Two cross-pieces carry a drone's battery tray below a pair of rails. Design the cross-piece. Datum: midway between the rails, at the height of their axes.

- The rails are 10 mm tubes, 60 mm apart. Each is gripped by a rubber grommet that fits a 13 mm hole in a 7 mm wall.
- The tray hangs on standoffs with M2.5 threads, 15 mm either side of the middle. Their tops are 29.4 mm below the datum.
- A circuit board, 37 mm wide and 1.6 mm thick, lies across the top of both cross-pieces. The same M2.5 x 10 screws pass through board and cross-piece into the standoffs, and need at least 4 mm of thread there.
- The battery and its tray weigh about 0.42 kg. In a 3 g landing a cross-piece carries up to 7 N.
- It must be light, and it slides along the rails to trim the balance.
- 600 a year.

Seen along the rails this is a flat frame, and the grommets want a 7 mm wall. So I keep one profile, 7 mm thick throughout, and print it in PA12 lying flat. At 600 a year a mould this wide does not pay.

A 4 mm bar joins two slanting struts, which rise to 18 mm eyes with 13 mm bores. The screw passes 1.6 mm of board and 4 mm of bar, so 4.4 mm is left for the standoff. The struts start 19.5 mm from the middle, and the 37 mm board lies between them.

Each screw carries 3.5 N, and the rail that holds it up lies 15 mm farther out, so the bar bends under 3.5 x 15 = 53 N mm. Across the 2.8 mm hole the bar has 4.2 x 4²/6 = 11 mm³, so the stress is about 5 MPa. The struts are just as lightly loaded, and a three-cornered window through each takes out weight. The wall round the eyes is 2.5 mm.

The model, in build123d:

```python
"""Battery hanger."""

from build123d import *

SCREW_HOLE = 2.7
RAIL_Y = 30
RAIL_Z = 156
EYE_D = 18
EYE_BORE = 13
EYE_T = 7
BAR_T = 4
CRADLE_Z = 126.6
CRADLE_HALF = 24
POST_Y = 15
CRADLE_WINDOW = [(23, -24), (31.5, -10), (24.2, -8)]
UP = (Align.CENTER, Align.CENTER, Align.MIN)


def outline(points, plane=Plane.XY, radius=0):
    """A polygon on a plane, with its corners rounded."""
    with BuildSketch(plane) as sketch:
        with BuildLine():
            Polyline(*points, close=True)
        make_face()
        if radius:
            fillet(sketch.vertices(), radius)
    return sketch.sketch


bottom = CRADLE_Z
half = CRADLE_HALF
window = CRADLE_WINDOW
screw_y = POST_Y
hole_d = SCREW_HOLE + 0.1

z = bottom - RAIL_Z
strut = [(half, z), (RAIL_Y + 6.5, -6), (RAIL_Y - 7, 5), (half - 4.5, z + BAR_T + 0.5), (half - 4.5, z)]
with BuildPart() as sling:
    with BuildSketch(Plane.YZ):
        add(outline(strut))
        with Locations((RAIL_Y, 0)):
            Circle(EYE_D / 2)
            Circle(EYE_BORE / 2, mode=Mode.SUBTRACT)
        add(outline(window, radius=0.6), mode=Mode.SUBTRACT)
        mirror(about=Plane.YZ)
        with Locations((0, z + BAR_T / 2)):
            Rectangle(2 * half - 2, BAR_T)
    extrude(amount=EYE_T / 2, both=True)
    with Locations((0, screw_y, z), (0, -screw_y, z)):
        Cylinder(hole_d / 2, BAR_T, align=UP, mode=Mode.SUBTRACT)

result = sling.part
```
